The raised cover on a robot's hood has a roof and sides, but its front end is open. Design the wall that closes it.

Datum: the hood's top surface, at the middle of the cover's front; x forward. The roof's front edge is cut along a line that leans back 8°. In that leaning frame its plan runs from (0, ±115) to (−89, ±305). The roof's underside is 73 mm up as far as y ±205, then falls to 51 mm at ±308. Roof and sides are 2 mm aluminium.

Behind the wall, 5 mm from its outer face, a parallel rim on the hood carries foam tape, which needs squeezing to 3 mm. The rim has M4 threads 16 mm up the slope, at y ±65.

Rain and hose spray; hands lean on it with 100 N. Our tumbler stops at 300 mm. 100 a year.

One folded strip closes the whole front: a middle face 230 mm wide and two wings that sweep back by 25°. A single piece has no joints at the corners, where spray would get in.

The wings run on to y ±308, where they meet the sides' inner faces and are welded to them. If they ended with the roof's cut line at ±305, a slot 3 mm wide and about 50 mm high would stay open at each end, let spray in and be too wide for a sound weld in 2 mm sheet. Each wing's top corner is rounded to 2 mm, to fit the bend between roof and side.

It is 5052 aluminium, 2 mm thick, like the roof and sides it is welded to. That thickness also leaves exactly 3 mm between its inner face and the rim, so the foam gets its squeeze.

The upper edge follows the roof's underside, including the slopes at the sides, and gives a continuous weld line. The lower edge stops 0.5 mm above the hood, so the foam seals and the metal does not rub the paint.

Two 4.5 mm holes at y ±65 meet the rim's threads. The blank is about 655 mm long, too large for the tumbler, so its edges are brushed by hand before folding.

CAD program (CadQuery, mm):

```python
"""Plinth front: the wall that closes the raised cover, whose roof and sides are called deck here.

The origin is on the floor under the robot's drive axle; the brief's datum lies at (52, 0, 508).
"""

import cadquery as cq

CLEAR = {3: 3.4, 4: 4.5, 5: 5.5, 6: 6.6, 8: 9, 10: 11}
EDGE_BREAK, EDGE_RUN = 0.25, 5  # large outer sheet pieces have every edge brushed; shorter runs and covered holes are drawn square
SKIN, SKIN_R = 2, 2
BEND = SKIN + SKIN_R
BODY_Y = 310
SHOULDER_Z = 508
DECK_Z, EAVES_Z, DECK_FLAT_Y, DECK_GAP = 583, 561, 205, 0.5
PLINTH_X, PLINTH_Y, PLINTH_CORNER_X, PLINTH_LEAN = 52, 115, -37, 8
DECK_SCREW_Y, DECK_SCREW_Z = 65, 16


def mirrored(half):
    """A whole outline from its half at +y."""
    return [*half, *[(x, -y) for x, y in reversed(half)]]


def inset(points, distance):
    """The open line that runs at this distance to the left of the given one."""
    points = [cq.Vector(*p) for p in points]
    normals = [cq.Vector(0, 0, 1).cross((b - a).normalized()) for a, b in zip(points, points[1:])]
    pairs = zip([normals[0], *normals], [*normals, normals[-1]])
    return [(p + (m + n) * (distance / (1 + m.dot(n)))).toTuple()[:2] for p, (m, n) in zip(points, pairs)]


DECK_LINE = [(BODY_Y, SHOULDER_Z + DECK_GAP), (BODY_Y, EAVES_Z), (DECK_FLAT_Y, DECK_Z), (-DECK_FLAT_Y, DECK_Z), (-BODY_Y, EAVES_Z), (-BODY_Y, SHOULDER_Z + DECK_GAP)]
WING_STRETCH = (BODY_Y - PLINTH_Y) / (BODY_Y - BEND - 1 - PLINTH_Y)  # runs each wing on in line, past the side's inner face to which it is trimmed
FRONT_PLAN = mirrored([(WING_STRETCH * (PLINTH_CORNER_X - PLINTH_X), BODY_Y), (0, PLINTH_Y)])[::-1]


def under_deck():
    """The room under the deck's sheet, to which its end walls are trimmed."""
    line = inset(DECK_LINE, SKIN)
    room = cq.Sketch().polygon([*line, line[0]]).vertices("not <Y").fillet(SKIN_R).reset()
    return cq.Workplane("YZ", origin=(-700, 0, 0)).placeSketch(room).extrude(1400)


def plinth_front_blank():
    section = (
        cq.Sketch()
        .polygon([*FRONT_PLAN, *reversed(inset(FRONT_PLAN, SKIN)), FRONT_PLAN[0]])
        .vertices(">>X[-2]")  # inside of the bends
        .fillet(SKIN_R)
        .reset()
        .vertices(">X")  # outside of the bends
        .fillet(BEND)
        .reset()
    )
    screw_holes = (
        cq.Workplane("YZ", origin=(0, 0, DECK_SCREW_Z))
        .pushPoints([(-DECK_SCREW_Y, 0), (DECK_SCREW_Y, 0)])
        .circle(CLEAR[4] / 2)
        .extrude(-SKIN)
    )
    return (
        cq.Workplane("XY", origin=(0, 0, -100))
        .placeSketch(section)
        .extrude(200)
        .cut(screw_holes)
        .rotate((0, 0, 0), (0, 1, 0), -PLINTH_LEAN)
        .translate((PLINTH_X, 0, SHOULDER_Z))
        .intersect(under_deck())
    )


def is_brushed(edge):
    """Whether this is a long sharp edge, not a hole's rim or the line where a bend begins."""
    at_bend = abs(abs(edge.Center().y) - PLINTH_Y) < BEND
    return edge.geomType() == "LINE" and edge.Length() > EDGE_RUN and not at_bend


result = plinth_front_blank().edges().filter(is_brushed).chamfer(EDGE_BREAK)
```
